- Upright side member of a balancing vehicle's sliding body; one stands on each side. It carries seat, rider and a front parking wheel.
- Positions are (forward, up) in mm from the floor under the drive axle.
- Carriage edge: 10 thick, height 515, from −345 to 110.
- Seat pan: underside 685, −160 to 256. Back plate: from (−165, 685), leaning back 6 degrees, from 8 to 256 up the slope.
- Armrest beam: 60 × 20, centred at 183, flush under the pan.
- Calf panel: at 258. Foot plate: underside 312, reaching to 522; its front lip, from 517 on, hangs down to 260.
- Wheel axle M12: (440, 205). In a fall it pushes up with 5 kN. The wheel's middle runs 26 mm outside the frame's outer face.
- Cross bars: (−310, 903), (−455, 903), (271, 302).
- Side shell supports: (−268, 743), (−218, 548), (94, 548), (310, 290). Rear shell: −497, heights 544 and 739.
- An arm swings 15 mm outside the carriage's edge; its motor, 132 mm across, reaches in through the frame's plane, with its axis at most at (127, 318).
- Six a year.

Everything to be held lies in one upright plane, so a single flat plate can carry it. I cut it by water jet from 10 mm 7075-T6, which leaves 5 mm to the swinging arm. Left and right take the same piece.

Pan, back plate, calf panel and foot plate screw into its edges, where M4 and M5 threads keep at least 2.5 mm on each side. The beam sits in a notch 60.4 mm wide.

The fall decides the foot. Between calf panel and foot plate the edge sweeps in a 100 mm radius, and the plate is 59 mm deep there. Plain bending gives 5,000 × 172 / (10 × 59² / 6) = 148 MPa. The curve and the direct compression raise that to about 180. The wheel also pushes 31 mm beside the plate's middle, and at the knee's slope 0.65 of that moment bends the plate sideways: 5,000 × 31 × 0.65 / (59 × 10² / 6) = 102 MPa. Together that is about 280. 6061 bears 240 and could yield in a fall, so the plate is 7075-T6, which bears about 460. The cross bar at the knee takes a share, but it hangs on one M6 screw, and I don't count on it. A laser's heat can crack the edges of this alloy; the water jet cuts it cold. The fall is still to be tested.

Three dowels to the carriage share the rider's weight. Their holes are reamed through both pieces together, and the four screws only draw the frame on. Three windows save mass.

The part in build123d (millimetres):

```python
"""Seat frame."""

import functools
import math
from build123d import *

CLEAR = {3: 3.4, 4: 4.5, 5: 5.5, 6: 6.6, 8: 9, 10: 11, 12: 13.5}  # clearance holes, ISO 273
PITCH = {3: 0.5, 4: 0.7, 5: 0.8, 6: 1, 8: 1.25, 10: 1.5, 12: 1.75}  # coarse threads, ISO 261
DOWEL_D = 5
DOWEL_SLIP = DOWEL_D + 0.02
SMALL_Z = 205
SMALL_FRONT_Y = 440


def polar(centre, radius, angle):
    return centre[0] + radius * math.cos(math.radians(angle)), centre[1] + radius * math.sin(math.radians(angle))


PLATE_T = 10  # 7075-T6: a fall puts about 280 MPa on the knee, and 6061 bears 240
RAIL_Z = 480
RAIL_H = 30
CARRIAGE_Z = RAIL_Z + RAIL_H
CARRIAGE_SCREWS_Y = (-325, -190, -20, 70)
CARRIAGE_DOWELS_Y = (-300, 45, 92)  # they carry the body, and share its load in holes reamed through frame and carriage together; the screws draw the frames on
PAN_Z = 685
PAN_SCREWS_Y = (-120, 0, 120, 236)
BACK_Y = -165
BACK_LEAN = 6
BACK_SCREWS = (40, 130, 220)
BEAM_Y, BEAM_SIZE, BEAM_SCREWS = 183, (536, 60, 20), 30
BAR = 20
CROSS_BARS, CROSS_BAR_Z, FOOT_BAR_Y = (-310, -455), 903, 271
CALF_Y = 258
CALF_SCREWS_Z = (440, 540, 640)
KNEE_R = 100  # the frames sweep from calf panel to foot plate in this radius, for 5 kN on each front wheel
FOOT_Z = 312
FOOT_T = 5
FOOT_FRONT = 522
FOOT_SCREWS_Y = (385, 440, 495)
WALL = 3
SIDE_DIMPLES = [(-268, 743, 300), (6, 749, 316), (-218, 548, 320), (94, 548, 320)]  # a side shell's screws: forward, up, and out from the vehicle's middle; this frame carries all but the second
SHELL_PAD_AT = (310, 290)
REAR_DIMPLE_Z, REAR_DIMPLE_Y = (544, 739), -500


def outline(corners):
    """A face from corners (u, v) or (u, v, radius)."""
    spots = [Vector(c[0], c[1]) for c in corners]
    ends, edges = [], []
    for k, (c, p) in enumerate(zip(corners, spots)):
        back, on = (spots[k - 1] - p).normalized(), (spots[(k + 1) % len(spots)] - p).normalized()
        radius, half = c[2] if len(c) > 2 else 0, math.acos(back.dot(on)) / 2
        ends.append((p + back * radius / math.tan(half), p + on * radius / math.tan(half)))
        if radius:
            edges.append(Edge.make_three_point_arc(ends[-1][0], p + (back + on).normalized() * (radius / math.sin(half) - radius), ends[-1][1]))
    edges += [Edge.make_line(a[1], b[0]) for a, b in zip(ends, ends[1:] + ends[:1]) if (a[1] - b[0]).length > 1e-6]
    face = Face(Wire(edges))
    return face if face.normal_at().Z > 0 else -face


def chamfered(profile):
    """A turned outline with its chamfers worked in."""
    points = []
    for k, (r, z, *size) in enumerate(profile):
        for near in (profile[k - 1], profile[(k + 1) % len(profile)]) if size else ():
            share = size[0] / math.dist((r, z), near[:2])
            points.append((r + (near[0] - r) * share, z + (near[1] - z) * share))
        points += [] if size else [(r, z)]
    return points


def turned(profile):
    with BuildPart() as blank:
        with BuildSketch(Plane.XZ):
            Polygon(*chamfered(profile), align=None)
        revolve(axis=Axis.Z)
    return blank.part


@functools.cache
def tap(size, depth):
    """A blind tapped hole down from the origin: the thread, and three pitches more of core hole."""
    core, floor = (size - PITCH[size]) / 2, depth + 3 * PITCH[size]
    return turned([(0, 0), (size / 2, 0), (size / 2, -depth), (core, -depth), (core, -floor), (0, -floor - core * math.tan(math.radians(20)))])


def facing(at, way):
    """A place whose z axis points the given way."""
    return Location(Plane(at, z_dir=way))


def up_the_back(distance):
    return polar((BACK_Y, PAN_Z), distance, 90 + BACK_LEAN)


CROSS_BAR_SPOTS = [*[(y, CROSS_BAR_Z) for y in CROSS_BARS], (FOOT_BAR_Y, FOOT_Z - BAR / 2)]


@functools.cache
def make_seat_frame():
    """x is forward and y up; both sides take the same frame."""
    rear, tab, beam = -480, REAR_DIMPLE_Y + WALL, BEAM_SIZE[1] / 2
    tabs = [corner for z in REAR_DIMPLE_Z[::-1] for corner in ((rear, z + 20, 5), (tab, z + 6), (tab, z - 6), (rear, z - 20, 5))]
    foot = [(108, 505, 30), (218, 322, 60), (296, 256, 110), (400, 256, 20), (418, 186, 20), (462, 186, 20), (480, 262, 15), (FOOT_FRONT - FOOT_T - 1, 262, 4), (FOOT_FRONT - FOOT_T - 1, FOOT_Z, 6),
            (CALF_Y, FOOT_Z, KNEE_R)]
    top = [(CALF_Y, PAN_Z), (BEAM_Y + beam + 0.2, PAN_Z), (BEAM_Y + beam + 0.2, PAN_Z - BEAM_SIZE[2]), (BEAM_Y - beam - 0.2, PAN_Z - BEAM_SIZE[2]), (BEAM_Y - beam - 0.2, PAN_Z), (BACK_Y, PAN_Z), (*up_the_back(240), 5), (rear, 920, 10)]
    windows = [[(-452, 575, 20), (-215, 575, 20), (-215, 690, 20), (-300, 715, 20), (-300, 882, 20), (-452, 882, 20)], [(-185, 572, 15), (70, 572, 15), (70, 652, 15), (-185, 652, 15)],
               [(135, 550, 20), (215, 500, 15), (215, 620, 20), (135, 620, 20)]]
    middle = PLATE_T / 2
    with BuildPart() as frame:
        with BuildSketch():
            add(outline([*tabs, (rear + 14, 505, 10), *foot, *top]))
            for window in windows:
                add(outline(window), mode=Mode.SUBTRACT)
        extrude(amount=PLATE_T)
        posts = [SIDE_DIMPLES[k][:2] for k in (0, 2, 3)]
        for spots, diameter in (([*[(y, CARRIAGE_Z + middle) for y in CARRIAGE_SCREWS_Y], *posts, SHELL_PAD_AT], CLEAR[5]), ([(y, CARRIAGE_Z + middle) for y in CARRIAGE_DOWELS_Y], DOWEL_SLIP),
                                (CROSS_BAR_SPOTS, CLEAR[6]), ([(SMALL_FRONT_Y, SMALL_Z)], 12.2)):
            with Locations(*spots):
                Hole(diameter / 2)
        with Locations(*[facing((y, PAN_Z, middle), (0, 1, 0)) for y in PAN_SCREWS_Y], *[facing((BEAM_Y + way * BEAM_SCREWS / 2, PAN_Z - BEAM_SIZE[2], middle), (0, 1, 0)) for way in (1, -1)],
                       *[facing((*up_the_back(s), middle), (*polar((0, 0), 1, BACK_LEAN), 0)) for s in BACK_SCREWS], *[facing((tab, z, middle), (-1, 0, 0)) for z in REAR_DIMPLE_Z]):
            add(tap(5, 13), mode=Mode.SUBTRACT)
        with Locations(*[facing((CALF_Y, z, middle), (1, 0, 0)) for z in CALF_SCREWS_Z], *[facing((y, FOOT_Z, middle), (0, 1, 0)) for y in FOOT_SCREWS_Y]):
            add(tap(4, 12), mode=Mode.SUBTRACT)
    return frame.part


result = make_seat_frame()
```
